This ring-shaped housing joins a robot's forearm to the reducer that turns its wrist, with the drive shafts running through its middle, and carries 2.5 kN m of bending and up to 3 kN m of torque. From the reducer's output face, 146 mm across with twelve M10 threads on a 120 circle and a locating pin at radius 60, the forearm's face lies 135 mm back, with a 170 mm pilot 8 deep, a pin at radius 102 and sixteen M10 screws on a 204 circle that come from the forearm's side. The reducer's case, 168 across, turns beside it, with its end 8 mm in front of the datum, screw heads 32 mm in front and a zero notch 18 mm in front; a 60 × 80 × 8 seal keeps oil in round a 60 mm gear; dust outside, 1,500 a year.

Weight out here loads every joint behind it, so the housing is A356. It is sand cast round one core and then turned all over, except in the cored chamber.

The main shape is a drum 236 mm across with 18 mm walls and a 19 mm web at the reducer. The web works hardest: 2.5 kN m over the screw circle gives 221 N/mm, and across 40 mm to the drum about 221 × 20 × 6 / 19² = 73 MPa, to be tested for fatigue.

The seal sits in the web behind a 66 mm hole. At the rear, the wall thickens inward to a 154 mm bore, so the sixteen threads are 24 mm deep in solid metal.

In front, a skirt of 174 mm bore, 15 mm thick, reaches 29 mm in front of the output face, which is 21 mm over the reducer's case. It shields the turning gap, stops 3 mm before the screw heads and carries the zero gauge's M10 thread. A plugged opening in the drum allows inspection.

CAD program (build123d, mm):

```python
"""Wrist root. The reducer's output face lies at z = 360, and z runs back toward the forearm."""

import math
from collections import namedtuple
from build123d import *

FOREARM_LENGTH = 1100
STOCK = 3  # machining stock on castings
LEAD = 0.8  # lead-in chamfer of seats and spigots
H7 = 0.02  # a reducer's or motor's pilot bore (H7) lies so much over its nominal size, and a reducer's spigot (h7) so much under it
EASY = 0.18  # play of a piece that need not be centred, in a milled seat
PITCH = {3: 0.5, 4: 0.7, 5: 0.8, 6: 1, 8: 1.25, 10: 1.5, 12: 1.75, 16: 2, 20: 2.5}
CLEARANCE = {3: 3.4, 4: 4.5, 5: 5.5, 6: 6.6, 8: 9, 10: 11, 12: 13.5, 16: 17.5, 20: 22, 24: 25}
DRILL_POINT = 118
DOWEL_D, DOWEL_L = 8, 24


def on_z(z, x=0, y=0, way=1):
    return Plane((x, y, z), x_dir=(1, 0, 0), z_dir=(0, 0, way))


def polar(r, angle):
    return r * math.cos(math.radians(angle)), r * math.sin(math.radians(angle))


def radial(plane, r, angle, height=0, rise=0):
    """A plane that faces outward from the axis of another."""
    x, y = polar(1, angle)
    return Plane(plane.from_local_coords((r * x, r * y, height)), z_dir=plane.x_dir * x + plane.y_dir * y + plane.z_dir * rise, x_dir=plane.y_dir * x - plane.x_dir * y)


def ring(circle, count, start=None):
    return [polar(circle / 2, (180 / count if start is None else start) + 360 * k / count) for k in range(count)]


Holes = namedtuple("Holes", "name plane spots d depth spot thread reamed", defaults=(None, None, False))
Seat = namedtuple("Seat", "name plane d height rough fit fine corner", defaults=(0, False, False, 0))


def tapped(name, plane, spots, size, depth, spot=None, pitch=None, drilled=None):
    pitch = pitch or PITCH[size]
    return Holes(name, plane, spots, round(size - pitch, 1), drilled or depth + 3 * pitch, spot, (size, pitch, depth))


def cleared(name, plane, spots, size, depth, spot=None):
    return Holes(name, plane, spots, CLEARANCE[size], depth, spot)


def mouths(holes):
    return [holes.plane.location * Pos(x, y) for x, y in holes.spots]


def outline(points, plane=Plane.XY):
    """A sketch through corners (u, v) or (u, v, radius)."""
    flat = [p[:2] for p in points]
    if sum(a[0] * b[1] - a[1] * b[0] for a, b in zip(flat, flat[1:] + flat[:1])) < 0:
        flat.reverse()
    with BuildSketch(plane) as sketch:
        Polygon(*flat, align=None)
        for u, v, radius in (p for p in points if len(p) == 3):
            fillet(sketch.vertices().sort_by_distance((u, v, 0))[0], radius)
    return sketch.sketch


def turn(points, plane=Plane.XY, mode=Mode.ADD, start=0, arc=360):
    """Revolves a profile (r, z) about the normal of a plane."""
    out = radial(plane, 0, start)
    return revolve(outline(points, Plane(plane.origin, x_dir=out.z_dir, z_dir=-out.x_dir)), Axis(plane.origin, plane.z_dir), arc, mode=mode)


def stepped(outer, inner=(), edge=LEAD):
    """Profile of a turned piece from its steps (diameter, from, to); outside corners are chamfered."""
    points = [(d / 2, z) for d, a, b in outer for z in (a, b)]
    points += [(d / 2, z) for d, a, b in reversed(inner or [(0, outer[0][1], outer[-1][2])]) for z in (b, a)]
    profile = []
    for a, b, c in zip(points[-1:] + points[:-1], points, points[1:] + points[:1]):
        if edge and b[0] > 0 and (b[0] - a[0]) * (c[1] - b[1]) - (b[1] - a[1]) * (c[0] - b[0]) > 0:
            size = min(edge, math.dist(a, b) * 0.4, math.dist(b, c) * 0.4)
            profile += [tuple(round(v + (w - v) * size / math.dist(b, p), 3) for v, w in zip(b, p)) for p in (a, c)]
        else:
            profile.append(b)
    return profile


def cut_grooves(grooves, rim=0):
    """Sharp grooves (diameter, from, to) in a bore, or in a shaft that is smaller than rim."""
    for d, start, end in grooves:
        turn([(d / 2, start), (rim / 2, start), (rim / 2, end), (d / 2, end)], mode=Mode.SUBTRACT, start=180)


def hole_profile(holes):
    r = holes.d / 2
    points = [(0, -holes.depth - r / math.tan(math.radians(DRILL_POINT / 2))), (r, -holes.depth)]
    if holes.thread:
        size, _, depth = holes.thread
        points += [(r, -depth), (size / 2, -depth)]
        r = size / 2
    if holes.spot:
        return points + [(r, 0), (holes.spot[0] / 2, 0), (holes.spot[0] / 2, holes.spot[1]), (0, holes.spot[1])]
    return points + [(r, 1), (0, 1)]


def seat_profile(seat):
    r, top = seat.d / 2, seat.height
    return [(0, 0), (r, 0, seat.corner) if seat.corner else (r, 0), *([(r, top - LEAD), (r + LEAD + 0.5, top + 0.5)] if seat.fit else [(r, top + 0.5)]), (0, top + 0.5)]


def machine(features):
    """Cuts seats and holes into the part that is being built."""
    for seat in (f for f in features if isinstance(f, Seat)):
        turn(seat_profile(seat), seat.plane, Mode.SUBTRACT)
    drills = []
    for holes in (f for f in features if isinstance(f, Holes)):
        drill = turn(hole_profile(holes), mode=Mode.PRIVATE).solid()
        drills += [drill.moved(place) for place in mouths(holes)]
    if drills:
        add(drills, mode=Mode.SUBTRACT)


Reducer = namedtuple("Reducer", "flange body carrier length gap head seat pilot case_spots case_screw carrier_spots carrier_screw case_dowel carrier_dowel")
A4_UNIT = Reducer(204, 168, 146, 80, 8, 40, 60, 8, ring(186, 16), 8, ring(120, 12), 10, (0, 93), (60, 0))
ROOT_SEAL = (60, 80, 8)
A4_FACE = 360
CENTRE = [(0, 0)]
SHORT_FEELER = 15
FEELER_GAP = 2


def dowel_hole(name, plane, spot, depth=DOWEL_L / 2 + 2):
    return Holes(f"{name} dowel", plane, [spot], DOWEL_D, depth, reamed=True)


def carrier_dowel(axis, unit, plane):
    """The hole that a carrier's dowel is pressed home in, in the piece that lies on its output face."""
    return dowel_hole(f"{axis} carrier", Plane(plane.from_local_coords(unit.carrier_dowel), x_dir=plane.x_dir, z_dir=-plane.z_dir), (0, 0), DOWEL_L / 2)


def gauge_hole(axis, plane, drilled, spot=8, depth=13):
    return tapped(f"{axis} gauge cartridge", plane, CENTRE, 10, depth, (24, spot), drilled=drilled)


ARM_FRONT = -605
ROOT_PILOT = 170
ROOT_SPOTS = ring(204, 16)
ROOT_DOWEL = (-102, 0)
ROOT_END, WRIST_GRIP = FOREARM_LENGTH + ARM_FRONT, 19
ROOT_OUTER = [(A4_UNIT.flange, 331, 354), (236, 354, 462), (228, 462, ROOT_END), (ROOT_PILOT - EASY, ROOT_END, ROOT_END + 6)]
ROOT_INNER = [(A4_UNIT.body + 6, 331, A4_FACE - 5), (A4_UNIT.carrier + H7, A4_FACE - 5, A4_FACE), (66, A4_FACE, A4_FACE + 10), (ROOT_SEAL[1], A4_FACE + 10, A4_FACE + WRIST_GRIP), (154, A4_FACE + WRIST_GRIP, ROOT_END + 6)]
ROOT_PROFILE = stepped(ROOT_OUTER, ROOT_INNER, 1)
ROOT_CHAMBER = [(0, A4_FACE + WRIST_GRIP + STOCK), (100, A4_FACE + WRIST_GRIP + STOCK, 8), (100, 452, 8), (70, 466), (0, 466)]  # cored
A4_CARRIER_HOLES = cleared("A4 carrier screws", on_z(A4_FACE + WRIST_GRIP), A4_UNIT.carrier_spots, 10, WRIST_GRIP + 2)
A4_ZERO_Y, ROOT_PLUG_ANGLE, ROOT_SEAM = 342, 115, (235, 381, 382)
A4_GAUGE = gauge_hole("A4", radial(on_z(A4_ZERO_Y), A4_UNIT.body / 2 + FEELER_GAP + SHORT_FEELER, 0), 16, 18)
ROOT_PLUG = tapped("inspection plug", radial(on_z(420), 112, ROOT_PLUG_ANGLE), CENTRE, 16, 16, (72, 8), 1.5)
ROOT_CUTS = [A4_CARRIER_HOLES, carrier_dowel("A4", A4_UNIT, on_z(A4_FACE)), tapped("wrist screws", on_z(ROOT_END), ROOT_SPOTS, 10, 24), dowel_hole("wrist", on_z(ROOT_END), ROOT_DOWEL, DOWEL_L / 2),
             Holes("ring of holes", on_z(ROOT_OUTER[0][2], way=-1), ring(221, 20), 8, 6), A4_GAUGE, ROOT_PLUG]

with BuildPart() as root:
    turn(ROOT_PROFILE)
    turn(ROOT_CHAMBER, mode=Mode.SUBTRACT)
    cut_grooves([ROOT_SEAM], 240)
    machine(ROOT_CUTS)

result = root.part
```
